Dirt falling on a linear module must not reach its screw or its rails, whose outer edges lie 47.5 mm from the centre line. The cover stands still while the carriage's two wings travel past it. Heights count from the module's underside. The wings' inner faces are 55.5 mm out at the top and 56 mm out down to 65 mm, then slope inward at 45°. A tooling plate passes over everything at 80 mm. Two housings support the cover at 74 mm, with M5 threads at ±21 mm in two rows 521 mm apart. It must span 596 mm, from 14.5 mm beyond one row to 60.5 mm beyond the other, and 1,200 are needed a year.

The cover has to be stiff over a 521 mm span, yet its crown must fit between the housings at 74 mm and the plate at 80 mm. I use a 2 mm extruded section in 6063-T6, anodised; 1,200 covers are about 715 m of profile, and the shape needs no bending.

The crown is flat over 64 mm and 76 mm high, which leaves 4 mm for low button heads under the plate. From there the flanks fall to 70.5 mm and turn down into a lip at each edge. Flanks and lips shed dirt and stiffen the sheet. The lips end 53.5 mm out and 64.5 mm up, 6 mm beyond the rails and 2.5 mm from the wings' upright faces. Four 6 mm holes give the M5 screws some play for the housings' positions.

The model, in CadQuery:

```python
"""Top cover, with x = 0 on the end that lies 14.5 from a row of screws.

COVER_X (that end) and COVER_SCREW_XS count from the middle of the module's rails; z is the height above the module's underside.
"""

import cadquery as cq

SIDES = (-1, 1)
SHOULDER = (51, 70.5)
SHOULDER_R = 4
CROWN_Y, TOP_Z = 32, 76
COVER_X, COVER_L, COVER_T = -290.5, 596, 2
COVER_EDGE_Y, COVER_EDGE_Z, COVER_LIP = 53.5, 64.5, 2.5
COVER_SCREW_XS = (-276, 245)
COVER_SCREW_Y = 21
COVER_HOLE_D = 6


def both_sides(far):
    """A closed outline from its +y half."""
    return [*far, *[(-y, *rest) for y, *rest in reversed(far)]]


def rounded_outline(corners):
    """A sketch through corners (u, v) or (u, v, radius)."""
    points = [c[:2] for c in corners]
    sketch = cq.Sketch().polygon([*points, points[0]])
    for u, v, radius in [c for c in corners if len(c) == 3]:
        sketch = sketch.vertices(cq.selectors.NearestToPointSelector((u, v, 0))).fillet(radius).reset()
    return sketch


def top_cover_section():
    """A flat crown, sloping flanks and a down-turned lip at each edge."""
    shoulder_y, shoulder_z = SHOULDER
    return rounded_outline(both_sides([
        (CROWN_Y - 0.3, TOP_Z - COVER_T), (shoulder_y - 1.2, shoulder_z - 1.7, SHOULDER_R - COVER_T),
        (COVER_EDGE_Y - COVER_T, COVER_EDGE_Z + COVER_LIP - 0.6), (COVER_EDGE_Y - COVER_T, COVER_EDGE_Z, 0.4), (COVER_EDGE_Y, COVER_EDGE_Z, 0.4),
        (COVER_EDGE_Y, COVER_EDGE_Z + COVER_LIP), (shoulder_y, shoulder_z, SHOULDER_R), (CROWN_Y, TOP_Z)]))


COVER_HOLES = [(x - COVER_X, s * COVER_SCREW_Y) for x in COVER_SCREW_XS for s in SIDES]

result = (
    cq.Workplane("YZ")
    .placeSketch(top_cover_section())
    .extrude(COVER_L)
    .faces(">Z")
    .workplane(origin=(0, 0, TOP_Z))
    .pushPoints(COVER_HOLES)
    .hole(COVER_HOLE_D, COVER_T)
)
```
